The pinion on a small rover's drive motor turns an acetal gear at a ratio of 4:1. The acetal gear has 56 teeth, module 0.6, a 20° pressure angle and a profile shift of −0.3. The axes are 21 mm apart.

All lengths count from the motor's face. The shaft is 3.175 mm thick and 15 mm long, with a flat from 5 mm to its end, 1.3 mm from the axis. The motor's boss ends at 4.5 mm, the acetal gear lies from 10.7 to 15.7 mm, and a wall stands at 18.5 mm. The motor runs at 11,000 rpm and stalls at 0.12 N m. It must come off with a hand tool when the motor is changed. We build five a year.

The ratio gives 14 teeth. So few would be undercut without at least 0.18 of profile shift. A shift of +0.3 cures that, and matches the mate's −0.3, so the centres stay at 21 mm.

At stall the tooth load is 0.12 N m / 4.2 mm = 29 N, which is small. But each of these teeth works four times as often as the mate's, and the part must also hold a thread. I make it from 16MnCr5, hobbed and case-hardened, with the bore ground to 3.2 mm.

It is 12.5 mm long and toothed from end to end, so the hob runs straight through. An M3 set screw bears on the shaft's flat. Its hole is centred 2.75 mm from the motor end and finishes about 1.4 mm short of the acetal gear, so the cut parts of the teeth never mesh. About 2 mm of steel remains between tooth root and bore.

CAD program (build123d, mm):

```python
"""Motor pinion. z = 0 is its motor end, 5 mm from the motor's face, and z points away from the motor."""

import math
from build123d import *

WHEELBASE = 355
REAR_TRACK, FRONT_TRACK = 210, 185
TYRE_D = 106
RAKE = 6  # frame and shell stand nose up
BODY = Pos(21, 0, 117) * Rot(0, -RAKE, 0)  # body sizes count from the rear lower edge of the centre arch
HUB_FACE = 9
HEX_L = 6
NUT_END = 19.5
SHAFT_D = 5
JOURNAL_D = 4.98
PIN_D = 2
BEARING_W = 5
BEARING_LAND = 6.8
LAND_H = 0.5
BIG_BEARING_D = 16
BORE_LEAD = 0.3
SPOOL_JOURNAL_D = 9.98
SPOOL_LAND = 12.8
BALL_W = 8
BALL_END_L = 18
BALL_END_THREAD = 9
YOKE_L = 14
YOKE_HUB = 7.5
YOKE_PIN = 4
MODULE, BACKLASH, PINION_SHIFT = 0.6, 0.08, 0.3
PINION_Z, SPUR_Z, TOP_Z, IDLER_Z, OUTPUT_Z = 14, 56, 20, 28, 52  # 4:1, then 2.6:1
GEAR_ROOM, GEAR_FACE, GEAR_HUB_D, GEAR_PIN = 12.5, (0.5, 6.5), 11, 9  # along a shaft, from its first bearing
CASE_END = 6.5
HUB_FILLET = 0.6
GEAR_FLOAT = 0.15
GEARBOX_AT = (152.5, 0, -23.5)  # output axis, at the rear bearing
SLIPPER_Z0 = 19.5
SLIPPER_SLEEVE = 12
SLIPPER_STACK = {"flange": 1.5, "inner pad": 0.8, "spur": 5, "outer pad": 0.8, "plate": 1, "spring": 1, "nut": 2.8}
TOP_SHAFT_END = 30
PINION_L = 12.5
PINION_SCREW = 2.75
PINION_BORE = 3.2
AXLE_ROOM_HALF = 12.5
PINION_SEATS = (17, 28)
SPACER_BORE = 13
MESH_SHIM = 0.3  # behind each pinion and on both sides of each crown wheel; thicker or thinner ones set the bevels' mesh
CROWN_SEAT, CROWN_PIN = 4, 9.5
REAR_TILT = 20  # the rear pinion points up at the gearbox
CENTRE_JOINT = 254
KINGPIN_Y = 70
STEER_BALL = (32, -6.5, 32)
SERVO_AT = (358, 0, -26)
HORN_L = 24
HORN_T = 4
HORN_BALLS = 11
SERVO_SPLINE_TOP = 15.4
REAR_UPPER = (80, 37, -31), (7, 13, 28)
LINK_D, LINK_THREAD, RELIEF_D, RELIEF_W = 6, 4, 3, 1.4
SHOCK_D = 12
COLLAR_D = 18
COLLAR_L = 7
ADD = Mode.ADD
CUT = Mode.SUBTRACT
UP = (Align.CENTER, Align.CENTER, Align.MIN)
X, Y, Z = Vector(1, 0, 0), Vector(0, 1, 0), Vector(0, 0, 1)
SIDES = (-1, 1)  # right, left


def polar(radius, degrees, centre=(0, 0)):
    return centre[0] + radius * math.cos(math.radians(degrees)), centre[1] + radius * math.sin(math.radians(degrees))


def aim(at, z_dir, x_dir=None):
    """A place whose z points along z_dir, and whose x lies as near x_dir as it can."""
    z_dir = Vector(z_dir).normalized()
    x_dir = Vector(x_dir or (Y if abs(z_dir.X) > 0.9 else X))
    return Location(Plane(Vector(at), x_dir - z_dir * x_dir.dot(z_dir), z_dir))


def point(place, *at):
    return (place * Pos(*at)).position


def way(place, direction):
    return point(place, direction) - place.position


def barrel(start, direction, length, diameter, mode=ADD):
    """A boss, or with CUT a hole."""
    with Locations(aim(start, direction)):
        Cylinder(diameter / 2, length, align=UP, mode=mode)


def outline(plane, corners, radius=0):
    with BuildSketch(plane) as sketch:
        turn = sum(a[0] * b[1] - b[0] * a[1] for a, b in zip(corners, [*corners[1:], corners[0]]))
        Polygon(*(corners if turn > 0 else corners[::-1]), align=None)
        if radius:
            fillet(sketch.vertices(), radius)
    return sketch.sketch


def spin(profile, mode=ADD):
    """Revolves (radius, z) corners about z."""
    revolve(outline(Plane.XZ, profile), Axis.Z, mode=mode)


def tip_radius(teeth, shift=0.0):
    return MODULE * (teeth / 2 + 1 + shift)


def sided(at, s):
    return Vector(at[0], s * at[1], at[2])


REAR_AXLE = Pos(0, 0, TYRE_D / 2) * Rot(0, -REAR_TILT, 0)
FRONT_AXLE = Pos(WHEELBASE, 0, TYRE_D / 2) * Rot(0, -RAKE, 0)  # square with the frame, whose rake is the caster
SERVO = BODY * aim(SERVO_AT, -Z, X)
HORN_FACE = SERVO_SPLINE_TOP - 2 + HORN_T
SLIPPER = {name: SLIPPER_Z0 + sum(list(SLIPPER_STACK.values())[:k]) for k, name in enumerate([*SLIPPER_STACK, "end"])}  # where each layer starts
SLIPPER_PIN = SLIPPER["spur"] + SLIPPER_STACK["spur"] / 2  # under the spur, which keeps it in
CASE_FRONT = GEAR_ROOM + CASE_END


def pivots(link, s):
    """A rear link's two balls: z is the screw, head outboard, and x points along the link."""
    a, b = point(BODY, sided(link[0], s)), point(REAR_AXLE, sided(link[1], s))
    screw = (b - a).cross(Z)
    screw *= math.copysign(1, screw.Y * s)
    return aim(a, screw, b - a), aim(b, screw, a - b)


def tie_rod_pivots(s):
    """Its balls under the servo's horn and on the knuckle's arm."""
    a, b = point(SERVO, -HORN_L, -s * HORN_BALLS / 2, HORN_FACE + BALL_W / 2), point(FRONT_AXLE, sided(STEER_BALL, s) + Y * s * KINGPIN_Y)
    return aim(a, way(SERVO, Z), b - a), aim(b, way(SERVO, -Z), a - b)


def flank(pitch_radius, module, shift, backlash, count=6):
    """One flank of a 20 degree involute tooth: (radius, angle from the tooth's middle), root to tip."""
    pressure = math.radians(20)
    base, root, tip = pitch_radius * math.cos(pressure), pitch_radius - module * (1.25 - shift), pitch_radius + module * (1 + shift)
    half = (module * (math.pi / 2 + 2 * shift * math.tan(pressure)) - backlash) / (2 * pitch_radius) + math.tan(pressure) - pressure
    radii = [max(base, root) + (tip - max(base, root)) * k / (count - 1) for k in range(count)]
    points = [(r, half - math.tan(math.acos(base / r)) + math.acos(base / r)) for r in radii]
    return [(root, points[0][1])] * (root < base - 0.02) + points


def teeth(count, span, shift, module, backlash):
    """A toothed disc between two z, with a tooth on +x."""
    side = flank(module * count / 2, module, shift, backlash, 3)
    edges = []
    for k in range(count):
        up, down = ([polar(r, 360 * k / count + s * math.degrees(a)) for r, a in side] for s in SIDES)
        edges += [Edge.make_three_point_arc(*up[-3:]), Edge.make_line(up[-1], down[-1]), Edge.make_three_point_arc(*down[-3:])]
        edges += [Edge.make_line(*foot[:2]) for foot in (up, down) if len(side) > 3]
        edges.append(Edge.make_line(down[0], polar(side[0][0], 360 * (k + 1) / count - math.degrees(side[0][1]))))
    extrude(Pos(0, 0, span[0]) * Face(Wire(edges)), span[1] - span[0], dir=Z)


def stepped(*steps, bore=0.0, chamfers=(0.3, 0.3)):
    """The (radius, z) outline of a turned piece from its (diameter, from, to) steps, with its two ends chamfered."""
    corners = [(d / 2, z) for d, start, end in steps for z in (start, end)]
    (r0, z0), (r1, z1), (c0, c1) = corners[0], corners[-1], chamfers
    first, last = ([(r0 - c0, z0), (r0, z0 + c0)] if c0 else corners[:1]), ([(r1, z1 - c1), (r1 - c1, z1)] if c1 else corners[-1:])
    return [(bore / 2, z0), *first, *corners[1:-1], *last, (bore / 2, z1)]


def pin_holes(*heights):
    for z in heights:
        barrel((-20, 0, z), X, 40, PIN_D, CUT)


def shaft_blank(tip, end):
    """A gear cut on its shaft, with a journal on each side."""
    return stepped((JOURNAL_D, -BEARING_W, GEAR_FLOAT), (BEARING_LAND, GEAR_FLOAT, GEAR_FACE[0]), (2 * tip, *GEAR_FACE),
                   (BEARING_LAND, GEAR_FACE[1], GEAR_ROOM - GEAR_FLOAT), (JOURNAL_D, GEAR_ROOM - GEAR_FLOAT, end))


def hub_blank(tip):
    """A gear with a hub, which is pinned to its shaft."""
    return stepped((BEARING_LAND, GEAR_FLOAT, GEAR_FACE[0]), (2 * tip, *GEAR_FACE), (GEAR_HUB_D, GEAR_FACE[1], GEAR_ROOM - LAND_H),
                   (BEARING_LAND, GEAR_ROOM - LAND_H, GEAR_ROOM - GEAR_FLOAT), bore=SHAFT_D, chamfers=(0, 0))


def lead_ins(start, end):
    """Chamfers both mouths of a shaft's bore."""
    for z, s in zip((end, start), SIDES):
        spin([(0, z), (SHAFT_D / 2 + BORE_LEAD, z), (0, z + s * (SHAFT_D / 2 + BORE_LEAD))], CUT)


def cut_teeth(count, span, shift, module, backlash):
    """Turns one step of the blank into teeth."""
    root = module * (count / 2 - 1.25 + shift)
    spin([(root - 0.1, span[0]), (root + 5, span[0]), (root + 5, span[1]), (root - 0.1, span[1])], CUT)
    teeth(count, span, shift, module, backlash)


SPOOL_END = AXLE_ROOM_HALF + MESH_SHIM + BEARING_W
PINION_TIP = tip_radius(PINION_Z, PINION_SHIFT)
OUTPUT_YOKES = (-CASE_END - 0.5, CASE_FRONT + 0.5)  # where the hubs of the rear drive shaft and of the centre shaft's joint start
HEX_PIN = HUB_FACE - HEX_L / 2
STUB_START = KINGPIN_Y + YOKE_L - YOKE_HUB - FRONT_TRACK / 2
HALF_SHAFT_START = CROWN_SEAT - REAR_TRACK / 2
CENTRE_HUBS = (OUTPUT_YOKES[1] + 2 * YOKE_L, CENTRE_JOINT - GEARBOX_AT[0] - YOKE_L)  # on the centre shaft, along the output's axis
WHEEL_THREAD = (4, HUB_FACE - 0.2, NUT_END)
PROFILES = {
    "motor pinion": stepped((2 * PINION_TIP, 0, PINION_L), bore=PINION_BORE, chamfers=(0, 0)),
    "spur gear": stepped((2 * tip_radius(SPUR_Z, -PINION_SHIFT), 0, SLIPPER_STACK["spur"]), bore=SLIPPER_SLEEVE, chamfers=(0, 0)),
    "top shaft": shaft_blank(tip_radius(TOP_Z), TOP_SHAFT_END),
    "idler": shaft_blank(tip_radius(IDLER_Z), GEAR_ROOM + BEARING_W),
    "output gear": hub_blank(tip_radius(OUTPUT_Z)),
    "output shaft": stepped((JOURNAL_D, OUTPUT_YOKES[0] - YOKE_HUB, OUTPUT_YOKES[1] + YOKE_HUB)),
    "spool": stepped((SPOOL_JOURNAL_D, -SPOOL_END, -AXLE_ROOM_HALF), (SPOOL_LAND, -AXLE_ROOM_HALF, CROWN_SEAT), (SPOOL_JOURNAL_D, CROWN_SEAT, SPOOL_END), bore=SHAFT_D),
    "half shaft": stepped((JOURNAL_D, HALF_SHAFT_START, WHEEL_THREAD[1]), WHEEL_THREAD, chamfers=(0.3, 0.5)),
    "stub axle": stepped((JOURNAL_D, STUB_START, WHEEL_THREAD[1]), WHEEL_THREAD, chamfers=(0.3, 0.5)),
    "centre shaft": stepped((JOURNAL_D, CENTRE_HUBS[0] - YOKE_HUB, CENTRE_HUBS[1] + YOKE_HUB)),
    "spring collar": stepped((COLLAR_D, 0, COLLAR_L), bore=SHOCK_D, chamfers=(0.4, 0.4)),
    "bearing spacer": stepped((BIG_BEARING_D - 0.1, 0, PINION_SEATS[1] - PINION_SEATS[0] - BEARING_W), bore=SPACER_BORE),
}
PINS = {  # cross holes along x
    "top shaft": (SLIPPER_PIN,), "output gear": (GEAR_PIN,),
    "output shaft": (OUTPUT_YOKES[0] - YOKE_PIN, GEAR_PIN, OUTPUT_YOKES[1] + YOKE_PIN),
    "spool": (-CROWN_PIN, CROWN_PIN),
    "half shaft": (CROWN_PIN - REAR_TRACK / 2, HEX_PIN), "stub axle": (STUB_START + YOKE_HUB - YOKE_PIN, HEX_PIN),
    "centre shaft": (CENTRE_HUBS[0] - YOKE_PIN, CENTRE_HUBS[1] + YOKE_PIN),
}
GEARS = {  # teeth, between which z, shift, module, backlash
    "motor pinion": (PINION_Z, (0, PINION_L), PINION_SHIFT, MODULE, BACKLASH),
    "spur gear": (SPUR_Z, (0, SLIPPER_STACK["spur"]), -PINION_SHIFT, MODULE, BACKLASH),
    **{name: (count, GEAR_FACE, 0, MODULE, BACKLASH) for name, count in (("top shaft", TOP_Z), ("idler", IDLER_Z), ("output gear", OUTPUT_Z))},
}
HUB_CORNERS = {  # (radius, z), rounded against cracks in the quench
    "top shaft": (BEARING_LAND / 2, GEAR_FACE[1]), "idler": (BEARING_LAND / 2, GEAR_FACE[1]), "output gear": (GEAR_HUB_D / 2, GEAR_FACE[1]),
}


def turned(name):
    """A piece from the tables above: its blank, its teeth, its bore and its cross holes."""
    with BuildPart() as piece:
        spin(PROFILES[name])
        if name in HUB_CORNERS:
            fillet(piece.edges().filter_by(GeomType.CIRCLE).sort_by(lambda e: math.dist((e.radius, e.arc_center.Z), HUB_CORNERS[name]))[0], HUB_FILLET)
        if name in GEARS:
            cut_teeth(*GEARS[name])
        if bore := PROFILES[name][0][0]:
            Cylinder(bore, 100, mode=CUT)
        if bore == SHAFT_D / 2:
            lead_ins(PROFILES[name][0][1], PROFILES[name][-1][1])
        pin_holes(*PINS.get(name, ()))
    return piece.part


def span(ends):
    return (ends[1].position - ends[0].position).length


RODS = {name: math.floor(10 * (span(ends) - 2 * BALL_END_L)) / 10  # shoulder to shoulder; the nylon ball ends lock on their threads
        for name, ends in (("rear upper link", pivots(REAR_UPPER, 1)), ("tie rod", tie_rod_pivots(1)))}


def rod_outline(length):
    stud_steps = [(RELIEF_D, length / 2, length / 2 + RELIEF_W), (LINK_THREAD, length / 2 + RELIEF_W, length / 2 + BALL_END_THREAD)]
    return stepped(*((d, -b, -a) for d, a, b in stud_steps[::-1]), (LINK_D, -length / 2, length / 2), *stud_steps, chamfers=(0.5, 0.5))


PROFILES |= {name: rod_outline(length) for name, length in RODS.items()}

with BuildPart() as pinion:
    add(turned("motor pinion"))
    barrel((0, 0, PINION_SCREW), X, 2 * PINION_TIP, 3, CUT)  # M3

result = pinion.part
```
